Floor and rear wall of a mains voltage stabilizer, up to 10 kg, Class I, indoors; 10,000 a year. Envelope 178 x 286 x 201.2. Datum: lower rear edge, middle; x right from behind, y forward, z up.

Floor (x, y):
M4 feet: ±68.5, 19/267.
5 kg toroid, 104 pad, M8: 0, 130; bolt plate 70 x 3 beneath, flush; eight 9 air holes on 36.
M4 bridge ±76, 74/186; breaker post ±16, 229.5; front panel ±45, 278.
M4 earth stud: 24, 32.

Wall (x, z):
92 fan: -25.5, 135; screws 82.5 square.
Sockets, 42.5 with 46 x 7 keys: 57, 115/170.
Terminal block 82.2 x 23.6: -26.5, 66.3; M3 at -64/11, 49.
Cable saddles, M3: -53.5/-31.5/-21.5/0.5, 37; 100 N each.
Terminal cover, M4: -77.25/24.25, 49.5.

Cover, M4: sides (y, z) 33/143/253, 8 and 10, 93; top 0, 6.5. It lifts the unit: 355 N proof.

Corner pieces of 1.0 sheet, spot-welded inside: a gusset 60 x 60 across each mitre between floor and wall flanges, y and z 2.5 to 62.5; an angle 30 x 30, 12 wide, from the wall's top flange to each side flange.

Wire ties: floor (x, y) ±48, 236; wall's right flange (y, z) 8, 74.

Floor and wall have to hold the modules in line, so I fold both from one 1.0 sheet of DC01. The fold alone is too weak, since a mitre parts the side flanges there. With the cover off, a plug pulled with 50 N, 170 up, puts 8.5 Nm on 174 x 1 of sheet: 293 MPa, and DC01 may yield from 140. The gussets welded across both mitres take that bending. The many holes and threads suit stamping, and 10,000 a year pay for the tools.

Flanges 15 deep along the sides and the top stiffen the free edges and give the cover's screws something to bite on. The floor's front edge stays flat, so the front panel can stand on it.

One millimetre holds only 1.4 turns of M4. I draw collars 1.1 high, which make 2.1 mm or three turns. The cover's nine screws here see 355 / 9 = 39 N each if they alone share the lift.

The toroid's seat is raised 3, so the 3 thick bolt plate ends flush underneath. At 130 across it carries the whole 104 pad.

The socket holes are 43 with 46.5 x 7.5 keyways, and the terminal window is 82.7 x 24.1. That leaves 0.25 a side.

The part in build123d (millimetres):

```python
"""Chassis.

The origin is the brief's datum. But SIDE_SCREW_Z, EARTH_TIE_Z, FAN_Z, SOCKET_ZS, LID_Z and TERMINAL_Z
are heights above the ground, which lies FOOT_H below it.
"""

import math
from build123d import *

WIDTH = 180
HEIGHT = 202
LENGTH = 286
FOOT_H = 12
COVER_T = 0.8
SHEET_T = 1  # chassis and its corner pieces
FLANGE = 15
FLANGE_HOLE = 8  # from the outside of the fold
SIDE_HOLE = 10  # the screws at the ends of the cover's sides
TOP_HOLE = 6.5  # the top screws, as near the fold as a collar can be drawn
FLANGE_R, WINDOW_R = 2, 0.5  # corners of flanges and of punched windows
RELIEF = 1  # between the ends of two flanges
COVER_PLAY = 0.2  # a side, for two coats of powder
INNER_W = WIDTH - 2 * (COVER_T + COVER_PLAY)
INNER_H = HEIGHT - COVER_T
MITRE_FROM = 2 * SHEET_T + RELIEF / math.sqrt(2)  # the flanges of base and rear wall meet in a mitre
BASE_FLANGE_YS = (MITRE_FROM, LENGTH - FLANGE - RELIEF)
WALL_FLANGE_ZS = (MITRE_FROM, INNER_H - 2 * SHEET_T)
MIDDLE_Y = LENGTH / 2
SIDE_SCREW_Z = 105
SKIRT_SCREW_YS = [MIDDLE_Y + k * 110 for k in (-1, 0, 1)]
FRONT_SCREWS = [(x, LENGTH - FLANGE_HOLE) for x in (-45, 45)]
FOOT_X, FOOT_Y = 68.5, 19
FEET = [(x, y) for y in (FOOT_Y, LENGTH - FOOT_Y) for x in (-FOOT_X, FOOT_X)]
EARTH_STUD = (24, 32)
CLEAR = {3: 3.4, 4: 4.5, 5: 5.5, 8: 9}
COLLAR_H = 1.1  # drawn and tapped collars
STUD_D = 4
CLINCH_NUT_D = {3: 4.2, 4: 5.4}
TIE_L, TIE_W, TIE_H = 16, 4, 2.5
EARTH_TIE_Z = 86  # on the rear wall's right flange
BASE_TIES = [(x, 236) for x in (-48, 48)]  # for the wires under the breakers
FAN_X, FAN_Z = -25.5, 147
FAN_PITCH = 82.5
FAN_OPENING, FAN_SCREW_CLEAR = 85, 5.2
FAN_CORNERS = [(x * FAN_PITCH / 2, y * FAN_PITCH / 2) for y in (1, -1) for x in (-1, 1)]
SOCKET_X, SOCKET_ZS = 57, (182, 127)
SOCKET_CUTOUT, SOCKET_KEY_W, SOCKET_KEY_SPAN = 43, 7, 46
SOCKET_KEYWAY = (SOCKET_KEY_SPAN + 0.5, SOCKET_KEY_W + 0.5)  # in the rear wall
TERMINAL_X, LID_Z = -26.5, 61.5  # midway between the terminal cover's screws
TERMINAL_Z = LID_Z + 21  # sunk into the wall, high under the terminal cover, so that the cables' cores can fan out below
POLE_PITCH = 16
POLE_XS = [k * POLE_PITCH for k in range(-2, 3)]
BARRIER_T = 2.2
BARRIER_FROM = -7
BLOCK_L, BLOCK_W, BLOCK_Y = len(POLE_XS) * POLE_PITCH + BARRIER_T, 23.6, -4.2  # where it passes the wall
BLOCK_WINDOW = (BLOCK_L + 0.5, BLOCK_W + 0.5)
BLOCK_SCREWS = [(x, -21.5) for x in (-37.5, 37.5)]
LID_SCREW_PITCH = 101.5
CABLE_XS = [POLE_XS[1], POLE_XS[3]]  # in line with the neutrals, so that no core crosses another
FAN_OUT = 23  # from the saddles to the barriers: a 6 mm2 core steps one pole aside in 22.6, at an inner radius of two diameters
SADDLE_W = 7
SADDLE_Y = BARRIER_FROM - FAN_OUT - SADDLE_W / 2
SADDLE_SCREW_PITCH = 22
SADDLE_SCREWS = [(x + side * SADDLE_SCREW_PITCH / 2, SADDLE_Y) for x in CABLE_XS for side in (-1, 1)]
TOROID_Y = 130
SEAT_D, SEAT_H = 130, 3
AIR_HOLE_D, AIR_HOLE_R, AIR_HOLE_COUNT = 9, 18, 8  # through bolt plate and seat: the fan draws air up the toroid's bore
AIR_HOLES = [(place.position.X, place.position.Y) for place in PolarLocations(AIR_HOLE_R, AIR_HOLE_COUNT)]
BRIDGE_W = 168
BRIDGE_L = 130
BRIDGE_POST = 18
BRIDGE_POST_YS = [side * (BRIDGE_L - BRIDGE_POST) / 2 for side in (-1, 1)]
BRIDGE_FEET = [(side * (BRIDGE_W / 2 - FLANGE_HOLE), y) for y in BRIDGE_POST_YS for side in (-1, 1)]
BREAKER_DEPTH = 68
BREAKER_PROUD = 6
RAIL_H = 7.5
RAIL_Y = LENGTH + BREAKER_PROUD - BREAKER_DEPTH
POST_Y = RAIL_Y - RAIL_H
POST_FEET = [(x, 13) for x in (-16, 16)]
UP = (Align.CENTER, Align.CENTER, Align.MIN)
SIDES = (-1, 1)


def facing(at, way):
    """A place whose z axis points along way."""
    return Location(Plane(at, x_dir=(0, 1, 0) if way[0] else (1, 0, 0), z_dir=way))


def on_rear(x, z, level=0):
    """A place on the rear wall: x to the right, y up, z out of the case."""
    return facing((x, -level, z), (0, -1, 0))


def fold_section(corner, out, up, height, t):
    """A square fold and its flange, about the middle of the outside corner; the inside radius is t."""
    outer = 2 * t
    with BuildSketch(Plane(corner, x_dir=out, z_dir=Vector(out).cross(Vector(up)))) as section:
        with BuildLine():
            RadiusArc((-outer, 0), (0, outer), -outer)
            Polyline((0, outer), (0, height), (-t, height), (-t, outer))
            RadiusArc((-t, outer), (-outer, t), t)
            Line((-outer, t), (-outer, 0))
        make_face()
    return section.sketch


def flange(corner, out, up, height, length, t):
    """A folded flange whose free corners are rounded."""
    with BuildPart() as folded:
        extrude(fold_section(corner, out, up, height, t), length / 2, both=True)
        fillet(folded.edges().filter_by(Axis(corner, out)).group_by(Axis(corner, up))[-1], FLANGE_R)
    return folded.part


def tap_collars(places, d):
    """Drawn, tapped collars; each place lies on the screw's side of the sheet and points through it."""
    with Locations(*places):
        Cylinder((d + SHEET_T) / 2, SHEET_T + COLLAR_H, align=UP)
        Cylinder(d / 2, SHEET_T + COLLAR_H, align=UP, mode=Mode.SUBTRACT)


def emboss(place, d, h, t):
    """A round emboss with walls at 45 degrees; the place lies on its hollow side and points through the sheet."""
    with Locations(place * Pos(0, 0, t)):
        Cone(d / 2 + h, d / 2, h, align=UP)
    with Locations(place):
        Cone(d / 2 + h, d / 2, h, align=UP, mode=Mode.SUBTRACT)


def tie_loops(planes):
    """Lanced loops for cable ties; each plane lies on the hollow side, with x along the loop and z through the sheet."""
    for level, mode in ((SHEET_T, Mode.ADD), (0, Mode.SUBTRACT)):
        with BuildSketch(*[Plane(plane.offset(level).origin, plane.x_dir, -plane.y_dir) for plane in planes]) as arch:
            Trapezoid(TIE_L, TIE_H, 45, align=(Align.CENTER, Align.MIN))
        extrude(arch.sketch, TIE_W / 2, both=True, mode=mode)


def base_screws():
    """Where screws pass up through the base: the bridge's four, the post's two, the front panel's two."""
    return [(x, TOROID_Y + y) for x, y in BRIDGE_FEET] + [(x, POST_Y + y) for x, y in POST_FEET] + FRONT_SCREWS


t, bend = SHEET_T, 2 * SHEET_T
flat_w = INNER_W - 2 * bend
(rear, front), (low, high) = BASE_FLANGE_YS, WALL_FLANGE_ZS
with BuildPart() as chassis:
    with Locations((0, bend, 0)):
        Box(flat_w, LENGTH - bend, t, align=(Align.CENTER, Align.MIN, Align.MIN))
    fillet(chassis.edges().filter_by(Axis.Z).group_by(Axis.Y)[-1], FLANGE_R)
    extrude(fold_section((0, 0, 0), (0, -1, 0), (0, 0, 1), INNER_H - bend, t), flat_w / 2, both=True)
    add(flange((0, 0, INNER_H), (0, 0, 1), (0, 1, 0), FLANGE, flat_w, t))
    for side in SIDES:
        x, out, inward = side * INNER_W / 2, (side, 0, 0), (-side, 0, 0)
        add(flange((x, (rear + front) / 2, 0), out, (0, 0, 1), FLANGE, front - rear, t))
        add(flange((x, 0, (low + high) / 2), out, (0, 1, 0), FLANGE, high - low, t))
        with BuildSketch(Plane.YZ.offset(x)):
            Rectangle(4 * FLANGE, RELIEF, rotation=45)
        extrude(amount=-side * t, mode=Mode.SUBTRACT)
        tap_collars([facing((x, y, FLANGE_HOLE), inward) for y in SKIRT_SCREW_YS] + [facing((x, SIDE_HOLE, SIDE_SCREW_Z - FOOT_H), inward)], 4)
    tap_collars([facing((0, TOP_HOLE, INNER_H), (0, 0, -1))] + [Pos(x, y) for x, y in FEET], 4)
    tap_collars([facing((TERMINAL_X + x, 0, TERMINAL_Z + z - FOOT_H), (0, 1, 0)) for x, z in BLOCK_SCREWS], 3)
    tie_loops([Plane((INNER_W / 2, FLANGE_HOLE, EARTH_TIE_Z - FOOT_H), x_dir=(0, 0, 1), z_dir=(-1, 0, 0))] + [Plane(Pos(at)) for at in BASE_TIES])
    emboss(Pos(0, TOROID_Y), SEAT_D, SEAT_H, t)  # transformer seat
    with BuildSketch():
        with Locations((0, TOROID_Y)):
            Circle(CLEAR[8] / 2)
            with Locations(*AIR_HOLES):
                Circle(AIR_HOLE_D / 2)
        with Locations(*base_screws()):
            Circle(CLEAR[4] / 2)
        with Locations(EARTH_STUD):
            Circle(STUD_D / 2)
    extrude(amount=SEAT_H + t, mode=Mode.SUBTRACT)
    with BuildSketch(Plane(on_rear(0, -FOOT_H))):
        with Locations((FAN_X, FAN_Z)):
            Circle(FAN_OPENING / 2)
            with Locations(*FAN_CORNERS):
                Circle(FAN_SCREW_CLEAR / 2)
        with Locations(*[(SOCKET_X, z) for z in SOCKET_ZS]):
            Circle(SOCKET_CUTOUT / 2)
            RectangleRounded(*SOCKET_KEYWAY, WINDOW_R)
        with Locations((TERMINAL_X, TERMINAL_Z)):
            with Locations((0, BLOCK_Y)):
                RectangleRounded(*BLOCK_WINDOW, WINDOW_R)
            with Locations(*SADDLE_SCREWS):
                Circle(CLINCH_NUT_D[3] / 2)
        with Locations((TERMINAL_X, LID_Z)):
            with GridLocations(LID_SCREW_PITCH, 0, 2, 1):
                Circle(CLINCH_NUT_D[4] / 2)
    extrude(amount=-t, mode=Mode.SUBTRACT)

result = chassis.part
```
